If a reversing truck pins its operator against a wall, the top of the handle meets the body first. A cap there must then push a switch, so that the truck drives away. Heights are from the flat top of the handle's column.

- The column is at most 72 across and 72 deep, with rounded top edges.
- The switch's shaft stands in the middle: 8 in diameter with two flats 6 apart. Its knurled seat runs from 7 to 13, followed by a slim taper up to 18.
- The shaft moves down 4; a spring inside the switch returns it. Its guide in the switch is 6 long and ends 8 below the column's top.
- The cap must work wherever it is touched, hide the gap to the column at rest and when pressed, and be seen at once.
- It is held by the shaft alone.
- 1,000 a year.

A push on any spot has to reach the shaft, so the cap is one stiff dome over the whole column. It is injection moulded in red PA6-GF30, which needs no paint and grips a knurled shaft well.

In a guide only 6 long, though, a push near the edge jams. On a corner of the flat top, 26 from the shaft's middle, it presses the shaft against both ends of its guide with 26 / 6 = 4.3 times its own force, and at a friction of 0.2 the two ends hold back 1.7 times the push. So the switch's designer is asked for a PTFE-lined guide 16 long and 12 across, which rises to 2 above the column, and the column's designer for a hole of 13 to let it through. At a friction of 0.1 this guide holds back only a third of the push. Without it, the cap must not go on a truck.

Outside it measures 79 x 78 with 2.5 walls, so the column fits inside. It is 26 high. The rim hangs 5 below the column's top, and 9 when pressed, so the gap stays covered. The top edge is rounded to 18 for the body it meets, and the sides lean 2° to leave the mould.

A 12 mm boss inside ends 7 above the column, which leaves 3 when the cap is down, and so clears the longer guide by 1. Its socket copies the shaft's flats, 0.08 tighter over the first 6, and then narrows with the taper. It is 11.5 deep for a shaft of 11. Its floor is rounded by only 0.5, which ends where the shaft does; into a rounding of 1, the shaft's square end would bite 0.16 on each side. Rounded roots of 1.2 keep the boss from cracking there.

The part in CadQuery (millimetres):

```python
"""Belly button. Z = 0 is its rim, 5 below the column's top."""

import math
import cadquery as cq

SHELL_WALL = 2.5
ROOT_R = 1.2
FLOOR_R = 0.5  # no more than the room beyond the shaft's square end
THROTTLE_D = 8
SOCKET_DEEP = 6
SOCKET_TIGHT = 0.08


def tan(angle):
    return math.tan(math.radians(angle))


def cone(d, z0, z1, draft):
    """Drafted boss in the open part: d across at z0, wider toward z1."""
    return cq.Workplane(
        obj=cq.Solid.makeCone(d / 2, d / 2 + (z1 - z0) * tan(draft), z1 - z0, pnt=cq.Vector(0, 0, z0))
    )


def belly_body(inset):
    outline = cq.Sketch().rect(79 - 2 * inset, 78 - 2 * inset).vertices().fillet(26 - inset)
    return (
        cq.Workplane("XY")
        .placeSketch(outline)
        .extrude(26 - inset, taper=2)
        .faces(">Z")
        .edges()
        .fillet(18 - inset)
    )


def shaft_flats(z, tight=0):
    """The section of the switch's shaft: round, with two flats."""
    r = (THROTTLE_D - tight) / 2
    y = (6 - tight) / 2
    x = math.sqrt(r**2 - y**2)
    return (
        cq.Workplane("XY", origin=(0, 0, z))
        .moveTo(x, -y)
        .threePointArc((r, 0), (x, y))
        .lineTo(-x, y)
        .threePointArc((-r, 0), (-x, -y))
        .close()
    )


def socket(mouth, floor):
    """The room of a press seat for a shaft's flats, cored on to a rounded floor."""
    seat = shaft_flats(mouth, SOCKET_TIGHT).extrude(SOCKET_DEEP)
    core = shaft_flats(mouth + SOCKET_DEEP, SOCKET_TIGHT).extrude(floor - mouth - SOCKET_DEEP, taper=0.7)
    return seat.union(core).faces(">Z").edges().fillet(FLOOR_R)


ceiling = 26 - SHELL_WALL

result = (
    belly_body(0)
    .cut(belly_body(SHELL_WALL))
    .union(cone(12, 12, 24, 1))
    .edges(cq.selectors.BoxSelector((-7, -7, ceiling - 0.2), (7, 7, ceiling + 0.2), boundingbox=True))
    .fillet(ROOT_R)
    .cut(socket(12, ceiling))
)
```
